Job: house the air piston that opens and shuts a glue valve. It stands on the glue chamber, a 28 mm square block; heights count up from that block's top, in mm.

- Piston: 19.9 across, 8 high, O-ring for a 20 bore. Its underside is at 37 when shut, and it must be stopped after 9 of downward stroke.
- Return spring: 13 outside, 27 long when shut, under the piston.
- Rod: 6 across, with an O-ring 6 × 1.5.
- Guide bush: 14 across, rising 4.9 out of the chamber, with a drain groove at 1 to 3 up. Any leak must show outside.
- Cap: at 48, with a 20 spigot 2 long and an O-ring 20 × 1.5.
- Four M3 screws run from cap to chamber on a 21 square.

Air of 0.4 to 0.6 MPa enters below the piston by an M5 fitting to shut the valve, and above it through the cap, at 53, to open it. One per machine, so 300 a year.

Square bar suits this part: the corners hold the four long screws, and a flat side takes the air fitting. I take 32 mm square 6061-T6, 48 mm high, bored from both ends.

From above, the 20 mm bore ends at 28 up, where it steps down to 16 mm. That step is the piston's stop, exactly 9 mm below its shut position. The 16 mm bore goes on to 10 up and seats the spring. The air port enters it at 22 up, so the piston never covers it.

From below come a 14 mm seat for the bush and a groove for the rod's O-ring. A 1.5 mm hole at 2 up meets the bush's drain groove, so a leak shows.

Between bore and screw holes 2.75 mm of wall is left: 0.6 × 10 / 2.75 = 2.2 MPa. Beside the cap's O-ring it is only 0.85 mm, the tightest spot. The part is flipped against the same jaw; the piston's play takes up the small offset. It is anodised and dyed.

The part in build123d (millimetres):

```python
"""Valve cylinder."""

from build123d import *

X = Vector(1, 0, 0)
Z = Vector(0, 0, 1)
PITCH = {3: 0.5, 4: 0.7, 5: 0.8, 6: 1, 8: 1.25, 10: 1.5}
LEAD_IN = 0.3
VALVE_STROKE = 9
CYLINDER_W = 32
CYLINDER_H = 48
VALVE_CORNER = 1.5
TIE_AT = 10.5
TIE_HOLE = 4.2
AIR_PORT_ZS = (22, 53)
SPOOL_BORE = 6.3
BUSH_D = 14
BUSH_UP = 5
WEEP_D = 1.5
WEEP_Z = 2
AIR_BORE, SPRING_BORE, CYLINDER_FLOOR, ROD_GLAND, CAP_GLAND = 20, 16, 10, (8.5, 1.9), (23.8, 1.15)
PISTON_Z = 37


def facing(point, out):
    """A place at point whose z points along out."""
    return Plane(origin=point, z_dir=out).location


def on(spots, x=None, y=None, z=None):
    """Points from pairs: the coordinate that is given is the same for all."""
    return [(x, a, b) if x is not None else (a, y, b) if y is not None else (a, b, z) for a, b in spots]


def square(side):
    return [(a * side / 2, b * side / 2) for a in (-1, 1) for b in (-1, 1)]


def drilled(points, out, d, depth):
    with Locations(*[facing(p, out) for p in points]):
        Cylinder(d / 2, depth, align=(Align.CENTER, Align.CENTER, Align.MAX), mode=Mode.SUBTRACT)


def coned(points, out, top, bottom):
    with Locations(*[facing(p, out) for p in points]):
        Cone(bottom / 2, top / 2, (top - bottom) / 2, align=(Align.CENTER, Align.CENTER, Align.MAX), mode=Mode.SUBTRACT)


def tapped(points, out, m, depth, blind=False, pitch=None):
    """Threads at their major diameter; a blind one has two and a half pitches of core hole under it."""
    drilled(points, out, m, depth)
    if blind:
        pitch = pitch or PITCH[m]
        drilled(points, out, round(m - pitch, 1), depth + 2.5 * pitch)


def reamed(points, out, d, depth, blind=False):
    """A hole with a lead-in; under a blind one the drill runs on for a millimetre."""
    drilled(points, out, d, depth)
    if blind:
        drilled(points, out, round(d - 0.2, 1), depth + 1)
    coned(points, out, d + 2 * LEAD_IN, d)


def valve_block(width, z0, z1):
    with BuildSketch(Plane.XY.offset(z0)) as outline:
        RectangleRounded(width, width, VALVE_CORNER)
    extrude(outline.sketch, z1 - z0)


top = [(0, 0, CYLINDER_H)]
with BuildPart() as cylinder:
    valve_block(CYLINDER_W, 0, CYLINDER_H)
    drilled(top, Z, SPOOL_BORE, CYLINDER_H)
    drilled(top, Z, SPRING_BORE, CYLINDER_H - CYLINDER_FLOOR)
    drilled(top, Z, AIR_BORE, CYLINDER_H - PISTON_Z + VALVE_STROKE)  # its step stops the piston
    drilled(top, Z, *CAP_GLAND)
    coned([(0, 0, CYLINDER_H - CAP_GLAND[1])], Z, AIR_BORE + 2 * LEAD_IN, AIR_BORE)
    reamed([(0, 0, 0)], -Z, BUSH_D, BUSH_UP)
    drilled([(0, 0, BUSH_UP)], -Z, *ROD_GLAND)
    drilled([(-CYLINDER_W / 2, 0, WEEP_Z)], -X, WEEP_D, CYLINDER_W / 2)  # a leak shows here
    drilled(on(square(2 * TIE_AT), z=CYLINDER_H), Z, TIE_HOLE, CYLINDER_H)
    tapped([(CYLINDER_W / 2, 0, AIR_PORT_ZS[0])], X, 5, CYLINDER_W / 2)

result = cylinder.part
```
